- Right half of a toy puppy's rear body; 100,000 a year; dry rooms, rough play.
- Datum: hip axis on the mid plane; x forward, y up, z right. Sizes in mm.
- Left half meets it at z = 0; the drive and board inside reach z = 23.4.
- Leg hub: journal Ø22 on the hip axis, flange at z = 31.5. Its hanging lug, 2.6 wide, must stop at 30° each way.
- Waist axis, upright at x = 38, turns 25° each way. Gearmotor 10 x 12 x 24 from y = -13.3. Conical lower pivot, Ø15.2 to 19.6, y = -18.9 to -17.6. Upper pivot Ø7, y = 10.9 to 15.3. Arms 7 wide swing at y = -17.8 to -14.8 and 11 to 13.8. Front body's hollow: radius 22.5.
- Hexagon socket 12 across flats, top at y = 21.
- Tail stem Ø9 at y = 21.5, with a 5.6 square neck at x = -21.
- Switch 3.6 x 8.6 x 3.7 at (-32.2, 3.5).
- Waist sensor 3 x 4 x 1.6 at x = 46.2, y = 8.4 to 10.
- USB-C socket 61° below forward, radius 33.6, on a board 1.2 thick and 13 long, 12 wide at the socket and 9 at its tail.
- Belly door: flat 26 from the axis, tilted 27° rearward. Its two screws stand on the mid plane, 15.4 before and behind its middle. The battery tray inside it is 23.8 long and 38.4 across.
- Magnet Ø10 x 1.5 at y = 32.

Most of the neighbours straddle the mid plane, so I let this half close over them sideways. It is an ABS moulding with 2 mm walls, pulled along z, and every shelf and rib inside points that way.

The outside is a ball of radius 35 that runs into a ball of radius 22 round the waist, which leaves 0.5 mm to the front body's hollow. The leg hub runs in a 22.4 mm bore. The boss ends at z = 31.2, so the hub's flange clears it by 0.3 mm. Two lugs on that face catch the hub's lug at 30°.

Shelves hold the gearmotor with 0.1 mm on each side and form half of the conical lower bearing. The window for the arms opens to 26° each way, which leaves at least 0.5 mm beside them at the end of their turn.

Three screws enter from this side through 5 mm wells, and a rebate 1.35 mm deep takes the left half's lip.

CAD program (CadQuery, mm):

```python
"""Rump right."""

import math
import cadquery as cq

HIP = (-38, 88)
WAIST_RANGE = 25
WALL, RIB_DRAFT, PLAY = 2, 0.6, 0.15
LIP_W, LIP_H = 0.92, 1.2  # lapped seams
CLEAR_D, WELL_D, WELL_WALL, WELL_FLOOR = 2.5, 5, 1.2, 1.6  # for 2.3 mm thread-forming screws
RUMP_R, WAIST_R, WAIST_BLEND = 35, 22, (32.5, 32.2, -10)
BOSS_FACE, BOSS_R = 31.2, 23.2  # the hip boss, which the leg hub runs in
SADDLE = 21  # the flat round the socket, above the hip axis
SOCKET_AF = 12
SOCKET_H = 5.7
SPIGOT_D = 7
TAIL = (-44, 21.5)
STEM_D = 9
TAIL_NECK = (23, 5.6)
RUMP_SCREWS = [(-9, 27.5), (22, -20.4), (-27.5, -4.5)]  # the three that join the halves
DOOR_LEAN, DOOR_FLAT, DOOR_SCREW = 27, 26, 15.4  # belly door
BAY = (20.6, 35.2)
PORT_AT, PORT, CHARGE_BOARD = -61, (9.3, 3.5, 33.6), (12, 9, 9, 13)  # USB-C socket in the belly: its angle; width, height and the radius of its board's edge; width and length of that board's head, width of its tail and length of the whole
SOLDER_ROOM = (0.3, 1.4, 0.6)  # a pocket inside the wall for that socket's soldered legs: how far behind the board's edge it ends, and its room under and over the board
MAGNET_D = 10
RUMP_MAGNET = (32, 1.5)
SWITCH_AT = (-32.2, 3.5)
SWITCH = (3.6, 8.6, 3.7)
HIP_RIB = (195, 2.4, 0.9)  # a rib behind each hip boss: its angle, width and height
HIP_STOP, STOP_W, STOP_SPAN = 30, 2.6, (13, 18.6)  # lugs under the leg hub's flange end a forced swing: their angle, width and span from the axis
N20_FACE = -13.3
N20 = (10, 12, 24)
TONGUE_W, LOWER_TONGUE, UPPER_TONGUE = 7, (-17.8, -14.8), (11, 13.8)
CUP = [(7.6, -18.9), (9.8, -17.6)]  # the lower tongue's hub, which is the waist's lower journal
SENSOR_R = 8.2
SENSOR = (3, 4, 1.6)
SENSOR_SHELF = (8.4, 10.8)
RING_OUT = 35.5
JOURNAL_D = 22
BOARD_T = 1.2


def polar(r, angle, about=(0, 0)):
    return (about[0] + r * math.cos(math.radians(angle)), about[1] + r * math.sin(math.radians(angle)))


def heading(a, b):
    return math.degrees(math.atan2(b[1] - a[1], b[0] - a[0]))


def slope(angle):
    return math.tan(math.radians(angle))


def outline(circles, inset=0):
    """The closed band that is laid anticlockwise round the circles."""
    pairs = list(zip(circles, [*circles[1:], circles[0]]))
    normals = [heading(a, b) - math.degrees(math.acos((a[2] - b[2]) / math.dist(a[:2], b[:2]))) for a, b in pairs]
    band = cq.Workplane("XY").moveTo(*polar(circles[0][2] - inset, normals[-1], circles[0]))
    for (a, b), before, after in zip(pairs, [normals[-1], *normals], normals):
        sweep = (after - before) % 360 - 360 * (a[2] < 0)
        band = band.threePointArc(polar(a[2] - inset, before + sweep / 2, a), polar(a[2] - inset, before + sweep, a))
        band = band.lineTo(*polar(b[2] - inset, after, b))
    return band.close()


def hexagon(across_flats):
    return [polar(across_flats / math.sqrt(3), 60 * k) for k in range(6)]


def box_corners(x0, x1, y0, y1):
    return [(x0, y0), (x1, y0), (x1, y1), (x0, y1)]


def about_z(part, angle):
    return part.rotate((0, 0, 0), (0, 0, 1), angle)


def turned(points):
    """A body of revolution about z from its half section (r, z)."""
    return cq.Workplane("XZ").polyline(points).close().revolve(360, (0, 0, 0), (0, 1, 0))


def brick(x0, x1, y0, y1, z0, z1):
    return cq.Workplane("XY").box(x1 - x0, y1 - y0, z1 - z0, centered=False).translate((x0, y0, z0))


def rod(at, d, z0, z1, draft=0):
    """Round, of diameter d at z0; draft widens it toward z1."""
    far = d / 2 + abs(z1 - z0) * slope(draft)
    return turned([(0, z0), (d / 2, z0), (far, z1), (0, z1)]).translate((*at, 0))


def prism(points, z0, z1, draft=0):
    """On an anticlockwise polygon at z0; draft widens it toward z1."""
    grow, far = abs(z1 - z0) * slope(draft), []
    for a, b, c in zip([points[-1], *points], points, [*points[1:], points[0]]):
        turn = (heading(b, c) - heading(a, b) + 180) % 360 - 180
        far.append(polar(grow / math.cos(math.radians(turn / 2)), heading(a, b) - 90 + turn / 2, b))
    near, far = [(*p, z0) for p in points], [(*p, z1) for p in far]
    sides = [(near[k - 1], near[k], far[k], far[k - 1]) for k in range(len(near))]
    faces = [cq.Face.makeFromWires(cq.Wire.makePolygon([cq.Vector(*p) for p in corners], close=True)) for corners in (near, far, *sides)]
    return cq.Workplane(obj=cq.Solid.makeSolid(cq.Shell.makeShell(faces)).fix())


def rib(x0, x1, y0, y1, tip, root):
    return prism(box_corners(x0, x1, y0, y1), tip, root, RIB_DRAFT)


def notch(x0, x1, y0, y1, depth):
    """An opening from the seam into a half shell."""
    return prism(box_corners(x0, x1, y0, y1), depth, -2, RIB_DRAFT)


def lying(d, x0, x1, y=0, z=0):
    """A cylinder along x."""
    return cq.Workplane(cq.Plane((x0, y, z), (0, 0, -1), (1, 0, 0))).circle(d / 2).extrude(x1 - x0)


def across(d, y0, y1, x=0, z=0):
    """A cylinder along y."""
    return cq.Workplane(cq.Plane((x, y0, z), (0, 0, -1), (0, 1, 0))).circle(d / 2).extrude(y1 - y0)


def well_wall(at, tip, root):
    return rod(at, WELL_D + 2 * WELL_WALL, tip, root, RIB_DRAFT)


def well(at, tip, root):
    """The counterbore and the hole that a screw goes in by."""
    way = math.copysign(1, root - tip)
    return rod(at, WELL_D, tip + way * WELL_FLOOR, root, RIB_DRAFT).union(rod(at, CLEAR_D, tip - way * 0.01, tip + way * (WELL_FLOOR + 0.1)))


def lead_in(at, d, mouth, inward, size=0.4):
    """The chamfer at the mouth of a bore; inward is the sign of the bore's way along z."""
    return rod(at, d - 0.1, mouth + inward * (size + 0.05), mouth - inward * 0.05, 45)


def rebate(room):
    rim = room.faces("<Z").val().outerWire()
    outer, inner = rim.offset2D(LIP_W + 0.1)[0], rim.offset2D(-0.7)[0]
    return cq.Workplane(obj=cq.Solid.extrudeLinear(outer, [inner], cq.Vector(0, 0, LIP_H + PLAY)))


def upright(part):
    """Turns a piece drawn in plan: its z points down."""
    return part.rotate((0, 0, 0), (1, 0, 0), 90)


WAIST_X = -HIP[0]


def rump_skin(inset=0):
    """One half: the ball with its hip boss, running into the smaller ball of the waist."""
    x, y, r = WAIST_BLEND
    band = outline([(WAIST_X, 0, WAIST_R), (x, y, r), (0, 0, RUMP_R), (x, -y, r)], inset)
    side = cq.Face.makeFromWires(band.val()).intersect(brick(-50, 70, 0, 50, -1, 1).val()).Faces()[0]
    hip_boss = turned([(0, 18), (BOSS_R + 2.6 - inset, 18), (BOSS_R - inset, BOSS_FACE - inset), (0, BOSS_FACE - inset)])
    if not inset:
        hip_boss = hip_boss.faces(">Z").edges().fillet(1.5)
    return (
        cq.Workplane(obj=side)
        .revolve(180, (0, 0, 0), (1, 0, 0))
        .union(about_z(hip_boss, -90))
        .cut(brick(-30, 30, -30, 30, BOSS_FACE - inset, 40))
        .cut(prism([(20.5 - inset, SADDLE + 9), (26.5 - inset / 2, SADDLE - inset), (70, SADDLE - inset), (70, SADDLE + 9)], 0, 30, 1))
        .cut(about_z(prism(box_corners(-40, 30, -45, inset - DOOR_FLAT), 0, 30, RIB_DRAFT), -DOOR_LEAN))
    )


def waist_window():
    """The mouth in the waist ball that the chest's tongues and the cables swing in."""
    reach = lambda x: (WAIST_X + x, x * slope(WAIST_RANGE + 1) + TONGUE_W / 2 + 0.8)
    low, high = LOWER_TONGUE[0] - 0.3, UPPER_TONGUE[1] + 0.2
    wedge = upright(prism([(WAIST_X + 3, -3), (WAIST_X + 26, -3), reach(26), reach(3)], -30, 30))
    return wedge.intersect(notch(WAIST_X, WAIST_X + 30, low, high, 20))


def rump_openings():
    """What passes through the seam of the rump: socket, tail, switch, cell, door screws and the charging port."""
    socket = upright(prism(hexagon(SOCKET_AF + 0.2), 0, 1.8 + SOCKET_H)).translate((WAIST_X, SADDLE + 2, 0))
    tail = lying(STEM_D + 0.2, TAIL[0], TAIL[0] + TAIL_NECK[0] - 0.7, TAIL[1])
    slider = notch(-40, SWITCH_AT[0], SWITCH_AT[1] - 1.2, SWITCH_AT[1] + 1.2, 2.2)
    bay = about_z(notch(-BAY[0] / 2 - 1.7, BAY[0] / 2 + 1.7, -DOOR_FLAT - 2, WALL + 0.3 - DOOR_FLAT, BAY[1] / 2 + 1.7), -DOOR_LEAN)
    screws = [about_z(across(CLEAR_D, -DOOR_FLAT - 1, WALL + 0.3 - DOOR_FLAT, x), -DOOR_LEAN) for x in (-DOOR_SCREW, DOOR_SCREW)]
    port = about_z(notch(RUMP_R - 5, RUMP_R + 2, -PORT[1] / 2, PORT[1] / 2, PORT[0] / 2), PORT_AT)
    return [socket, tail, slider, bay, *screws, port]


def charger_seat():
    """Two ribs and their slots, which hold the charge board against the plug's push"""
    width, length, tail_width, whole = CHARGE_BOARD
    shoulder, under = PORT[2] - length, 0.1 - PORT[1] / 2 - BOARD_T
    ribs = [rib(shoulder - 1.2, shoulder - 0.1, under - 1.6, under + BOARD_T + 1.6, tail_width / 2 - 1, 30), rib(shoulder - 0.5, 40, under + 0.05, under + BOARD_T - 0.05, width / 2 + 0.1, 30)]
    slots = [notch(start, PORT[2] + 0.1, under - 0.05, under + BOARD_T + 0.05, half + 0.1) for start, half in ((PORT[2] - whole, tail_width / 2), (shoulder - 0.1, width / 2))]
    slots += [notch(RUMP_R - 2 * WALL, PORT[2] - SOLDER_ROOM[0], under - SOLDER_ROOM[1], under + BOARD_T + SOLDER_ROOM[2], PORT[0] / 2 + 0.5)]
    return [about_z(part, PORT_AT) for part in ribs], [about_z(part, PORT_AT) for part in slots]


def hip_stops():
    return [about_z(rib(*STOP_SPAN, -STOP_W / 2, STOP_W / 2, RING_OUT - 2.1, BOSS_FACE - 0.5).translate((0, side * STOP_W, 0)), side * HIP_STOP - 90) for side in (1, -1)]


def cup(play=0):
    top = LOWER_TONGUE[1] + 5 * play
    return turned([(0, CUP[0][1] - play), *((r + play, z - play) for r, z in CUP), (CUP[1][0] + play + 0.03, top), (0, top)])


x, (sx, sy), (tail_at, tail_neck) = WAIST_X, SWITCH_AT, TAIL_NECK
room, tail_x, (charger_ribs, charger_slots) = rump_skin(WALL), TAIL[0] + tail_at, charger_seat()
# Shelves for the waist's lower bearing, motor, sensor and socket, ribs for the tail and the switch, and the screws' posts
shelves = [rib(x - 11.4, x + 6.1, LOWER_TONGUE[0] + 1.4, LOWER_TONGUE[1] - 0.1, 0, 25), rib(x - 6.4, x + 6.4, LOWER_TONGUE[1] - 0.3, N20_FACE + 1, 0, 25),
           rib(x - 4.6, x + SENSOR_R + 2.8, SENSOR_SHELF[0], SENSOR_SHELF[1] - 0.2, 0, 25), rib(x - 7, x + 5.2, UPPER_TONGUE[1] + 0.3, SADDLE - SOCKET_H - 0.05, 0, 20)]
cheek = SWITCH[2] / 2 + 0.75
ribs = [rib(tail_x - 0.6, tail_x + 0.6, TAIL[1] - 5.5, 35, 0, 25), rib(sx + SWITCH[0] + 0.3, sx + SWITCH[0] + 1.4, sy - cheek, sy + cheek, 0, 25),
        *(rib(-40, sx + SWITCH[0] + 0.8, sy + k * cheek - 0.55, sy + k * cheek + 0.55, 0, 25) for k in (1, -1)), rib(-40, sx + 1.2, sy - cheek, sy + cheek, SWITCH[1] / 2 + 0.1, 25)]
posts = [well_wall(at, 0, 32) for at in RUMP_SCREWS]
panel = outline([(0, -5.5, 4.2), (11, -5, 4), (11, 5, 4), (0, 5.5, 4.2)]).extrude(15).rotate((0, 0, 0), (0, 1, 0), -90).translate((-25, 4, 0))
magnet_seat = across(MAGNET_D + 0.2, RUMP_MAGNET[0], sum(RUMP_MAGNET))
hip_rib = rod((0, 0), 2 * (BOSS_R + HIP_RIB[2]), BOSS_FACE - 1, 18, 11).intersect(rib(BOSS_R - 1, 30, -HIP_RIB[1] / 2, HIP_RIB[1] / 2, BOSS_FACE, 17))
journal = about_z(cup(0.1), 90).rotate((0, 0, 0), (1, 0, 0), -90).translate((x, 0, 0))

shell = rump_skin().union(cq.Workplane("XY").sphere(RUMP_R + 1.3, angle1=0).intersect(panel))  # raised panel under the tail
for stop in hip_stops():
    shell = shell.union(stop)
shell = (
    shell.union(about_z(hip_rib, HIP_RIB[0]))
    .cut(room.cut(rod((0, 0), JOURNAL_D + 3, BOSS_FACE - 2.9, BOSS_FACE)))
    .cut(waist_window())
)

within = rump_skin(1.3)
for feature in (*shelves, *ribs, *charger_ribs, *posts):
    shell = shell.union(feature.intersect(within))

cuts = [
    rebate(room).cut(brick(x - 10, x + 10, -23, -15, -1, 2)),
    rod((0, 0), JOURNAL_D + 0.4, 25, 35),
    lead_in((0, 0), JOURNAL_D + 0.4, BOSS_FACE, -1),
    journal.intersect(notch(x - 12, x + 12, -25, LOWER_TONGUE[1] + 0.15, 11)),
    notch(x - N20[0] / 2 - 0.1, x + N20[0] / 2 + 0.1, N20_FACE, 11, N20[1] / 2 + 0.1),
    notch(x + SENSOR_R - SENSOR[0] / 2 - 0.05, x + SENSOR_R + SENSOR[0] / 2 + 0.05, SENSOR_SHELF[0] - 1, SENSOR_SHELF[1] + 1, SENSOR[1] / 2 + 0.05),
    across(4.2, N20_FACE - 2, N20_FACE + 1, x),
    across(SPIGOT_D + 0.1, UPPER_TONGUE[1], SADDLE, x),
    notch(tail_x - 1, tail_x + 1, TAIL[1] - tail_neck / 2 - 0.1, TAIL[1] + tail_neck / 2 + 0.1, tail_neck / 2 + 0.1),
    notch(sx - 0.1, sx + 2, sy - SWITCH[2] / 2 - 0.1, sy + SWITCH[2] / 2 + 0.1, SWITCH[1] / 2 + 0.1),
    notch(sx + 2, sx + 6, sy - 0.8, sy + 0.8, 3),
    *rump_openings(),
    magnet_seat,
    *charger_slots,
    *(well(at, 0, 35) for at in RUMP_SCREWS),
    notch(tail_x - 1, tail_x + 1, TAIL[1], TAIL[1] + 3.9, LIP_H + PLAY),
]
for tool in cuts:
    shell = shell.cut(tool)

result = shell
```
